An optical encoder's fixed parts all sit on this ring, behind a motor's housing. Heights count from the housing's rear face; angles run round the shaft.

- Housing: recess Ø46, rim 2 high; M2.5 threads on Ø40 at 0°, 120°, 240°; Ø2 pin on Ø40 at 90°.
- Turning parts: a Ø18.4 collar up to 1.65; a glass disc Ø33, front face at 10.5.
- Light source at radius 14.5, 210°: flange Ø5.4, 5.2 long, base at 4; its two leads leave outward.
- Glass slit plate 6.4 (radial) × 7.6 × 0.5, corners chamfered 0.7, above the light, 0.35 from the disc, square to the radius.
- Circuit board Ø46, underside at 14.5: M2 screws on Ø40 at 30°, 150°, 270°; Ø2 dowels at 175° and 330°.
- Board and light must stay true to the shaft at about 100 °C.
- 20,000 a year.

Light, slit plate and board must line up with one another, so one casting carries all three, and the faces that matter are machined. A380 keeps its shape at 100 °C and suits the thin posts.

The foot is 2.5 mm thick, turned to Ø45.96 to centre in the recess. A hole for the pin fixes its angle. Its bore of Ø20.6 clears the collar, and the tower, which reaches further in, still passes it by 0.5 mm.

Five posts rise to 14.5. Three are tapped M2, and two have reamed seats for the dowels, at uneven angles, so the board fits one way only. Low walls, 9 mm high, stiffen the three screw posts.

A tower at 210° holds the optics. The light sits in a Ø5.5 bore, with a slot outward for its leads. The slit plate lies in a nest 0.3 mm deep whose floor, at 9.61, allows for plate, glue and the 0.35 mm gap. The nest's corners are R0.5, cut with a Ø1 cutter: at R1 they would foul the plate's chamfered corners by 0.02 mm, and the plate couldn't drop to the floor. Nest, bore and pin holes are cut in one set-up.

The model, in build123d:

```python
"""Encoder ring."""

from functools import cache
from math import cos, radians, sin, tan
from build123d import *

SLIP = 0.02
GLUE_LINE = 0.04
LEAD_IN = 0.3
STOCK = 0.5
PIN_D = 2
PIN_HOLE = 2.05
PIN_DRILL = 1.8
PIN_IN = 4
CORE_DRAFT = 1.8
PIN_DRAFT = 3.5
PITCH = {2: 0.4, 2.5: 0.45, 3: 0.5}  # ISO 261
CLEARANCE = {2: 2.4, 2.5: 2.9, 3: 3.4}  # ISO 273, medium
SIDE = 60
REAR_AT = 102
CORNER_R = 43  # the turning cut reaches out to here, well clear of the casting
BOARD_T = 1.6
RIM_BORE = 46
OPTICAL_GAP = 0.35
CODE_AT = 112.5
TRACK_R = 14.5
RING_T = 2.5
RING_BORE = 20.6
RING_CIRCLE = 40
RING_SCREW = 2.5
POST_D, POST_START, RING_WALL_D, RING_WALL_T, RING_WALL_H, RING_WALL_ANGLE = 5.6, 30, 45.4, 2.4, 9, 34
RING_PIN_ANGLE, BOARD_PIN_ANGLES = 90, (175, 330)  # ring and board each fit one way only
LED_ANGLE = 210
LED_D = 4.7
LED_SEAT = 4
LED_HOLE = 5.5
TOWER = (9.6, 11)
TOWER_R = 2.5
TOWER_SLOT = 2.2
SLIT = (6.4, 7.6)
SLIT_T = 0.5
SLIT_SINK = 0.3
NEST_R = 0.5  # clears the slit plate's 0.7 chamfers
BOARD_AT = 116.5
BOARD_SCREW = 2
BOARD_SCREW_L = 5
POST_H, TOWER_H = BOARD_AT - REAR_AT, CODE_AT - OPTICAL_GAP - SLIT_T - GLUE_LINE - REAR_AT
LOW, HIGH = (Align.CENTER, Align.CENTER, Align.MIN), (Align.CENTER, Align.CENTER, Align.MAX)


def slope(degrees):
    return tan(radians(degrees))


def polar(r, degrees):
    return r * cos(radians(degrees)), r * sin(radians(degrees))


def circle_of(d, count, start=0):
    return [polar(d / 2, start + 360 * k / count) for k in range(count)]


def drill_depth(d, depth):
    return depth + 2 * PITCH[d]


RING_SCREWS = circle_of(RING_CIRCLE, 3)
POSTS = circle_of(RING_CIRCLE, 3, POST_START)
RING_PIN, BOARD_PINS = polar(RING_CIRCLE / 2, RING_PIN_ANGLE), [polar(RING_CIRCLE / 2, angle) for angle in BOARD_PIN_ANGLES]
LED_XY = polar(TRACK_R, LED_ANGLE)
POST_THREAD = BOARD_SCREW_L - BOARD_T + 0.7
RING_R = RIM_BORE / 2 - SLIP
RING_PILOT = [(RING_R - LEAD_IN, 0), (RING_R, LEAD_IN), (RING_R, RING_T + STOCK)]


def section(points):
    """A half section through the axis, to be revolved."""
    with BuildSketch(Plane.XZ) as sketch:
        with BuildLine():
            Polyline(*points, close=True)
        make_face()
    return sketch.sketch


def tapped_hole(d, depth, through=False):
    """A thread at its major diameter, running down from z = 0, with the drilled hole under it."""
    with BuildPart() as hole:
        Cylinder(d / 2, depth, align=HIGH)
        if not through:
            Cylinder((d - PITCH[d]) / 2, drill_depth(d, depth), align=HIGH)
    return hole.part


def pin_seat():
    """A reamed blind hole for a dowel, running down from z = 0."""
    with BuildPart() as hole:
        Cylinder(PIN_D / 2, PIN_IN, align=HIGH)
        Cylinder(PIN_DRILL / 2, PIN_IN + 1, align=HIGH)
    return hole.part


def slit_nest(inset=0):
    """The pocket that locates the slit plate on its tower."""
    with BuildSketch() as sketch:
        with Locations(LED_XY):
            Rectangle(*(side + GLUE_LINE - 2 * inset for side in SLIT), rotation=LED_ANGLE)
        if inset < NEST_R:
            fillet(sketch.vertices(), NEST_R - inset)
    return sketch.sketch


@cache
def cast_encoder_ring():
    lean = slope(PIN_DRAFT)
    with BuildPart() as part:
        revolve(section([(RING_BORE / 2, -STOCK), (RING_R + STOCK, -STOCK), (RING_R + STOCK - (RING_T + STOCK) * lean, RING_T), (RING_BORE / 2 + (RING_T + STOCK) * lean, RING_T)]))
        # three walls round the disc, each with a post for the board; two more posts take its dowels
        for angle in range(POST_START, 360, 120):
            with BuildSketch(Plane.XY.offset(RING_T)):
                Circle(RING_WALL_D / 2)
                Circle(RING_WALL_D / 2 - RING_WALL_T, mode=Mode.SUBTRACT)
                Polygon((0, 0), polar(SIDE, angle - RING_WALL_ANGLE / 2), polar(SIDE, angle + RING_WALL_ANGLE / 2), align=None, mode=Mode.INTERSECT)
            extrude(amount=RING_WALL_H - RING_T, taper=PIN_DRAFT)
        with BuildSketch(Plane.XY.offset(RING_T)):
            with Locations(*POSTS, *BOARD_PINS):
                Circle(POST_D / 2)
        extrude(amount=POST_H + STOCK - RING_T, taper=CORE_DRAFT)
        # tower for the LED and the slit plate, slotted for the LED's leads
        top = TOWER_H + SLIT_SINK + STOCK
        for z in (-STOCK, top):
            inset = (z + STOCK) * slope(CORE_DRAFT)
            with BuildSketch(Plane.XY.offset(z)):
                with Locations(LED_XY):
                    RectangleRounded(*(side - 2 * inset for side in TOWER), TOWER_R - inset, rotation=LED_ANGLE)
        loft(ruled=True)
        with Locations((*LED_XY, top)):
            Cone((LED_HOLE - STOCK) / 2 - (top - LED_SEAT - STOCK) * lean, (LED_HOLE - STOCK) / 2, top - LED_SEAT - STOCK, align=HIGH, mode=Mode.SUBTRACT)
        with BuildSketch(Plane.XY.offset(top)):
            with Locations(polar(TRACK_R + LED_D / 2, LED_ANGLE)):
                Rectangle(TOWER[0], TOWER_SLOT + 2 * (top - RING_T) * lean, rotation=LED_ANGLE)
        extrude(amount=RING_T - top, taper=PIN_DRAFT, mode=Mode.SUBTRACT)
    return part.part


with BuildPart() as part:
    add(cast_encoder_ring())
    split(bisect_by=Plane.XY)
    split(bisect_by=Plane.XY.offset(POST_H), keep=Keep.BOTTOM)
    revolve(section([*RING_PILOT, (CORNER_R, RING_T + STOCK), (CORNER_R, 0)]), mode=Mode.SUBTRACT)
    with Locations((*LED_XY, TOWER_H + SLIT_SINK)):
        Cylinder(TOWER[1] / 2 + 1, 1, align=LOW, mode=Mode.SUBTRACT)
    with BuildSketch(Plane.XY.offset(TOWER_H)):
        add(slit_nest())
    extrude(amount=SLIT_SINK, mode=Mode.SUBTRACT)
    with Locations((*LED_XY, LED_SEAT)):
        Cylinder(LED_HOLE / 2, TOWER_H, align=LOW, mode=Mode.SUBTRACT)
    with Locations(RING_PIN):
        Cylinder(PIN_HOLE / 2, RING_T, align=LOW, mode=Mode.SUBTRACT)
    with Locations(*[(*xy, POST_H) for xy in BOARD_PINS]):
        add(pin_seat(), mode=Mode.SUBTRACT)
    with Locations(*RING_SCREWS):
        Cylinder(CLEARANCE[RING_SCREW] / 2, RING_T, align=LOW, mode=Mode.SUBTRACT)
    with Locations(*[(*xy, POST_H) for xy in POSTS]):
        add(tapped_hole(BOARD_SCREW, POST_THREAD), mode=Mode.SUBTRACT)

result = part.part
```
